- Holds the gearmotor of one wheel on a small three-wheeled indoor robot. Three per robot, 1,200 a year.
- Datum: the robot's centre on the deck's top face; x outward, y across, z up.
- Motor case: 45.2 long, 24.7 wide, 32 thick, with a raised strip 14 wide along each face, 35 over both. Its output points along +x at y = 0, z = 17. The case is centred on x = 78.8 and runs from y = 10.1 to −35.1.
- Case holes for 2 mm tapping screws, 6 deep, at z = 17 ± 10.25: y = −29 in the outer face, y = −32.8 in the inner one.
- Lead sockets in the inner face at y = −15.4 stay free.
- Deck: M3 threads at (80, 20) and (80, −45). Hexagonal posts, 5.5 across flats and 50 high, stand on it at (100, 20) and (100, −20) and carry the upper deck, which covers the mount.
- The wheel's hub, 22 in diameter, starts at x = 97.5 and widens to 55 at x = 110.
- Loads: 2.9 N m about the output; 33 N upward from the floor at x = 143.

The motor has to stay put under its own torque and an overhung wheel, yet slide out for repair. I print the mount in PLA on its foot.

- Two 3.4 mm cheeks and an end wall hold only the tail, and the top is open. The motor slides in tail first, its raised strips in grooves. The inner cheek ends at y = −20, clear of the sockets. The outer one ends at y = −24.5, 1.3 mm short of a post.
- On the deck, the motor would meet the head of the screw at y = 20 after 7 mm. Under the upper deck the mount, 31 high, can rise only 19 mm. For repair, the wheel and the upper deck come off first, the mount is unscrewed and lifted off, and the motor then slides out.
- Under each screw head 1.4 mm remains, so a 6 mm screw grips over two diameters in the case.
- The 4.45 mm floor fills the height between deck and motor.
- The foot runs out to two ears, 65 mm apart: 2.9 N m puts 45 N on a screw.
- The wheel load tips the mount about its inner edge at x = 59. The screws together hold 33 × 84 / 21 = 132 N, which M3 carries easily.

The model, in build123d:

```python
"""Drive mount."""

from build123d import *

X, Y, Z = Vector(1, 0, 0), Vector(0, 1, 0), Vector(0, 0, 1)
SIDES = (-1, 1)
THROUGH = 150  # a cut that is longer than its way through any piece
PLAY = 0.2
M2_CLEAR = 2.3
M2_HEAD = 4.2
M3_CLEAR = 3.4
M2_FLOOR = 1.4  # under the head of a 2 x 6 tapping screw, which then grips over two diameters
LEAD_IN = 0.6
SERVO_NOSE = 10.1
SERVO_TAIL = 35.1
SERVO_W = 24.7
SERVO_H = 32
STRIP_W = 14
STRIP_H = 35
LUG_PITCH = 20.5
LUG_FRONT = 29
LUG_BACK = 32.8
HORN_FACE = 18.7
POCKET_W, POCKET_H, POCKET_END = SERVO_W + 2 * PLAY, SERVO_H + 2 * PLAY, SERVO_TAIL + PLAY
PLATE_T = 7
PLATE_UNDER = 26
FLOOR_Z = PLATE_UNDER + PLATE_T
SPARE_R = 80  # x of both deck screws
WHEEL_D = 100
DRIVE_FACE = 97.5  # of the horn, the disc on the motor's output that carries the hub
MOUNT_WALL, MOUNT_FRONT_END, MOUNT_BACK_END, MOUNT_EAR, MOUNT_SCREWS = 3.4, -24.5, -20, 12, (20, -45)
EAR_H = 4.4


def frame(origin=(0, 0, 0), x=X, z=Z):
    return Plane(origin, x_dir=x, z_dir=z).location


def facing(origin, way):
    """A screw's place: it bears at origin, and its head points along way."""
    return Plane(origin, z_dir=way).location


def both(width):
    return -width / 2, width / 2


def mirrored(half):
    """A whole outline from its half on the positive side of the second coordinate."""
    return [*half, *[(u, -v) for u, v in reversed(half)]]


DRIVE_SERVO = frame((DRIVE_FACE - HORN_FACE, 0, WHEEL_D / 2 - FLOOR_Z), Y, X)


def lugs(back, height, side=1):
    """A pair of screws into a servo's case, on the horn's side (1) or the opposite one (-1)."""
    return [facing((-back, s * LUG_PITCH / 2, side * height), Z * side) for s in SIDES]


LUG_SEAT = POCKET_H / 2 + M2_FLOOR
TAIL_SCREWS = lugs(LUG_FRONT, LUG_SEAT) + lugs(LUG_BACK, LUG_SEAT, -1)
MOUNT_SPOTS = [(SPARE_R, y) for y in MOUNT_SCREWS]


def block(xs, ys, zs, mode=Mode.ADD):
    with Locations(tuple(sum(span) / 2 for span in (xs, ys, zs))):
        Box(*(abs(b - a) for a, b in (xs, ys, zs)), mode=mode)


def cut(xs, ys, zs):
    block(xs, ys, zs, Mode.SUBTRACT)


def rod(d, z0, z1, mode=Mode.ADD):
    with Locations((0, 0, (z0 + z1) / 2)):
        Cylinder(d / 2, abs(z1 - z0), mode=mode)


def bore(d, z0, z1):
    rod(d, z0, z1, Mode.SUBTRACT)


def outline(points, radius=0):
    with BuildSketch() as sketch:
        Polygon(*points, align=None)
        if radius:
            fillet(sketch.vertices(), radius)
    return sketch.sketch


def prism(sketch, along, span, mode=Mode.ADD, at=Location()):
    """Extrudes a sketch over a span of x (sketch in y, z), of y (sketch in x, z) or of z (sketch in x, y)."""
    low, high = sorted(span)
    plane = {"x": Plane.YZ.offset(low), "y": Plane.XZ.offset(-high), "z": Plane.XY.offset(low)}[along]
    plane = Plane(at * plane.location)
    extrude(sketch.moved(plane.location), high - low, dir=plane.z_dir, mode=mode)


def screw_holes(seats, clear, head, grip, sink=THROUGH, at=Location()):
    """Clearance holes under the heads, and counterbores over them."""
    with Locations(*[at * seat for seat in seats]):
        bore(clear, -grip, 0)
        bore(head, 0, sink)


def ears(spots):
    """Bosses on a piece's underside, each for an M3 screw that goes down into the plate."""
    with Locations(*spots):
        rod(MOUNT_EAR, 0, EAR_H)
        bore(M3_CLEAR, 0, EAR_H)


def servo_pocket(at, mouth):
    """The room of a servo that slides in tail first, with a lead-in where the pocket opens at x = mouth."""
    with Locations(at):
        cut((-POCKET_END, SERVO_NOSE), both(POCKET_W), both(POCKET_H))
        cut((-POCKET_END, SERVO_NOSE), both(STRIP_W + 2 * PLAY), both(STRIP_H + 2 * PLAY))
    flare = [(mouth - LEAD_IN, POCKET_H / 2), (mouth, POCKET_H / 2 + LEAD_IN), (SERVO_NOSE, POCKET_H / 2 + LEAD_IN)]
    prism(outline(mirrored(flare)), "y", both(POCKET_W), Mode.SUBTRACT, at)


outer, floor = POCKET_H / 2 + MOUNT_WALL, -DRIVE_SERVO.position.Z
end = -POCKET_END - MOUNT_WALL
with BuildPart() as part:
    with Locations(DRIVE_SERVO):
        block((end, SERVO_NOSE), (floor, -POCKET_W / 2), (-outer, POCKET_H / 2))
        block((end, MOUNT_FRONT_END), (floor, POCKET_W / 2 + M2_FLOOR), (0, outer))
        block((end, MOUNT_BACK_END), (floor, POCKET_W / 2 + M2_FLOOR), (-outer, 0))
        cut((-POCKET_END, SERVO_NOSE), (0, POCKET_W), both(POCKET_H))
    inner, face = DRIVE_SERVO.position.X - outer, DRIVE_SERVO.position.X + POCKET_H / 2
    feet = [[(SPARE_R + s * t * MOUNT_EAR / 2, y + t * MOUNT_EAR / 2) for s in SIDES] for y, t in zip(MOUNT_SCREWS, (1, -1))]
    prism(outline([(inner, SERVO_NOSE), *feet[0], (face, SERVO_NOSE), (face, end), *feet[1], (inner, end)]), "z", (0, EAR_H))
    ears(MOUNT_SPOTS)
    servo_pocket(DRIVE_SERVO, MOUNT_BACK_END)
    screw_holes(TAIL_SCREWS, M2_CLEAR, M2_HEAD, M2_FLOOR, MOUNT_WALL, DRIVE_SERVO)

result = part.part
```
